Inside a boat's starboard hull, something must hold the screws of a thruster bracket and pass its load to both 2.35 mm skins. Measured from the hull's seam, the outer skin is flat with its inside 14.6 mm away; on the other side, the curved inner skin's inside lies about 63 mm away at the forward screw and 47 mm at the after one. The two thread-forming screws, 4.2 mm in diameter and 124 mm apart at 53 mm above the keel, reach 15 mm past that skin. Thrust is 23 N either way, 84 mm outside the skin, with knocks on landing; the hull must stay watertight, foam is poured round the piece, and four are needed a year. A 2 mm strap lines both skins round the forefoot; seen from the side, its edge near the piece is an arc of 106 mm radius, centred 31 mm aft of the screws' midpoint and 87 mm above it.

Two screws in a 2.35 mm skin would work loose. The block gives them 15 mm of nylon and props the inner skin against the outer one.

One face must follow a skin that curves two ways, and only four are needed a year, so I print it in PA12 powder. It is bonded to both skins with thin glue lines.

The block is 150 mm long and 26 mm high. A bar lies along the curved skin, and a 21 mm post at each end runs across to the flat one. Each post stands behind a screw, so a knock goes straight across the hull. The space between the posts saves powder and fills with foam. The outer corners are chamfered by 11 mm to pass the forefoot's strap. The lower after corner clears it by 0.7 mm, while a print varies by about 0.3 mm; chamfers of 9 mm would leave only 0.04 mm.

Thrust makes 23 N × 84 mm = 1.9 N m, or about 16 N at each screw. The 3.3 mm pilot holes are 1 mm deeper than the screw tips and end blind, so no water gets past the block.

The model, in FreeCAD:

```python
"""Backing block. The origin lies on the hull's seam, midway between the screws and 53 mm above the keel; x points aft, y up and z toward the curved skin."""

import math
import FreeCAD as App
import Part
from FreeCAD import Vector

LENGTH = 1500
HULL_WALL = 2.35
BOND = 0.1
HULL_B = 165
STEM_B = 34
BELLY_Z, BELLY_H, LEG_SHARE, FULLNESS = 130, 70, 0.22, 4  # the inner side is fullest at the waterline, and stays full toward the ends
THRUSTER_Z = 53
BRACKET_X = 550
BRACKET_L = 150
BRACKET_SCREW = 62
HULL_GRIP = 7
BACKING_W, BACKING_Z, BACKING_POST = 26, 34, 21


def hull_depth(x, z):
    """From a hull's seam to its bellied inner side."""
    belly = LEG_SHARE + (1 - LEG_SHARE) * math.exp(-((z - BELLY_Z) / BELLY_H) ** 2)
    return STEM_B / 2 + (HULL_B - STEM_B) * (1 - (2 * x / LENGTH) ** FULLNESS) * belly


def normal(height, x, y):
    return Vector(height(x - 0.5, y) - height(x + 0.5, y), height(x, y - 0.5) - height(x, y + 0.5), 1).normalize()


def spaced(first, last, count):
    return [first + (last - first) * k / (count - 1) for k in range(count)]


def below(height, xs, ys, by=0.0):
    """All that lies under a faired surface."""
    points = [[Vector(x, y, height(x, y)) + normal(height, x, y) * by for y in ys] for x in xs]
    surface = Part.BSplineSurface()
    surface.approximate(Points=points, DegMin=1, DegMax=5, Continuity=2, Tolerance=0.005, ParamType="ChordLength")
    return surface.toShape().extrude(Vector(0, 0, -500))


def stern_flank(side, by):
    """The hull's inner side round the thruster bracket."""
    return below(lambda x, y: hull_depth(BRACKET_X + x, THRUSTER_Z + side * y), spaced(-90, 90, 7), spaced(-30, 30, 9), by)


def bracket_screw_seats():
    return [(x, 0, round(hull_depth(BRACKET_X + x, THRUSTER_Z)) + HULL_GRIP) for x in (-BRACKET_SCREW, BRACKET_SCREW)]


def backing_blank(bottom):
    x, y = BRACKET_L / 2, BACKING_W / 2
    c = 11  # passes the forefoot's strap
    corners = [(-x + c, -y), (x - c, -y), (x, -y + c), (x, y - c), (x - c, y), (-x + c, y), (-x, y - c), (-x, -y + c)]
    outline = Part.makePolygon([Vector(px, py, bottom) for px, py in corners + corners[:1]])
    blank = Part.Face(outline).extrude(Vector(0, 0, HULL_B - bottom))
    gap = Part.makeBox(BRACKET_L - 2 * BACKING_POST, 2 * BACKING_W, BACKING_Z + STEM_B, Vector(BACKING_POST - x, -BACKING_W, -STEM_B))
    return blank.cut(gap)


side = 1

blank = backing_blank(HULL_WALL + BOND / 2 - STEM_B / 2)
room = stern_flank(side, -HULL_WALL - BOND)
backing = blank.common(room)
for x, y, z in bracket_screw_seats():
    backing = backing.cut(Part.makeCylinder(3.3 / 2, 26, Vector(x, y, z - 26)))

result = backing
Part.show(result)
```
